Boxes on a belt deck are held by a blade that rises in front of them and sinks out of the way. An actuator moves it 28 straight down. Heights are from the top of the actuator's yoke, with the blade up.

- Yoke: 62 wide, with two M4 threads 24 apart.
- The blade sinks into an opening 66 wide. From the line of the threads this reaches 9 towards the box and 21 away from it.
- The box's underside is at 20 and the deck's surface at 13.
- Up, the blade must cover at least 15 of the box's face. Down, it must lie below the deck's surface.
- Load: 400 N, pushing away from the deck's middle, at height 30.
- Boxes rub on it all day, and hands come near.
- 400 a year.

The heights leave a narrow choice: at least 35 to catch the box, and less than 41 to vanish after a drop of 28. I make the upright 40, which shows 20 to the box and ends 1 under the deck.

It is an angle of 4 mm stainless, laser-cut with one bend. Boxes would soon rub off a coating, and bare 304 needs none.

The upright stands at the outer side and the 24 foot points towards the box, under its belly. The load then presses the heel onto the yoke while the screws hold the foot down. Through the two holes 53 x 4 is left: 400 × 28 / 141 = 79 MPa. Each M4 sees about 670 N.

At 62 wide it has 2 a side in the opening. The top corners are rounded to R3 and the piece is tumbled, for hands and cartons.

The part in build123d (millimetres):

```python
"""Stop blade."""

from build123d import *

CLEAR = {3: 3.4, 4: 4.5, 5: 5.5, 6: 6.6, 8: 9}
BLADE_W = 62
BLADE_H = 40
BLADE_T = 4
BLADE_FOOT = 24
BLADE_SCREW = (12, 17)
CUT = Mode.SUBTRACT


def grid(dx, dy, at=(0, 0)):
    """The corners of a rectangle dx by dy, or a pair if one of them is 0."""
    return [(at[0] + x, at[1] + y) for x in sorted({-dx / 2, dx / 2}) for y in sorted({-dy / 2, dy / 2})]


def rounds(d, points, start, end, plane=Plane.XY, mode=Mode.ADD):
    """Round bosses at points of a plane, from start to end along its normal."""
    with BuildSketch(plane.offset(start)) as circles:
        with Locations(*points):
            Circle(d / 2)
    extrude(circles.sketch, amount=end - start, dir=plane.z_dir, mode=mode)


def bores(d, points, start, end, plane=Plane.XY):
    rounds(d, points, start, end, plane, CUT)


def folded(points, t, width, plane=Plane.XZ, r=None):
    """Sheet of thickness t, bent along a middle line with inside radius r."""
    with BuildSketch() as section:
        with BuildLine():
            FilletPolyline(*points, radius=(r or t) + t / 2)
        trace(line_width=t)
    extrude(plane * section.sketch, amount=width / 2, both=True)


def angle(foot, height, t, width):
    """An angle whose outer corner is the origin: upright along +z, foot along +x (or -x if negative)."""
    side = t / 2 if foot > 0 else -t / 2
    folded([(foot, t / 2), (side, t / 2), (side, height)], t, width)


with BuildPart() as part:
    angle(BLADE_FOOT, BLADE_H, BLADE_T, BLADE_W)
    fillet(part.edges().filter_by(Axis.X).group_by(Axis.Z)[-1], 3)
    bores(CLEAR[4], grid(0, 2 * BLADE_SCREW[0], (BLADE_SCREW[1], 0)), 0, BLADE_T)

result = part.part
```
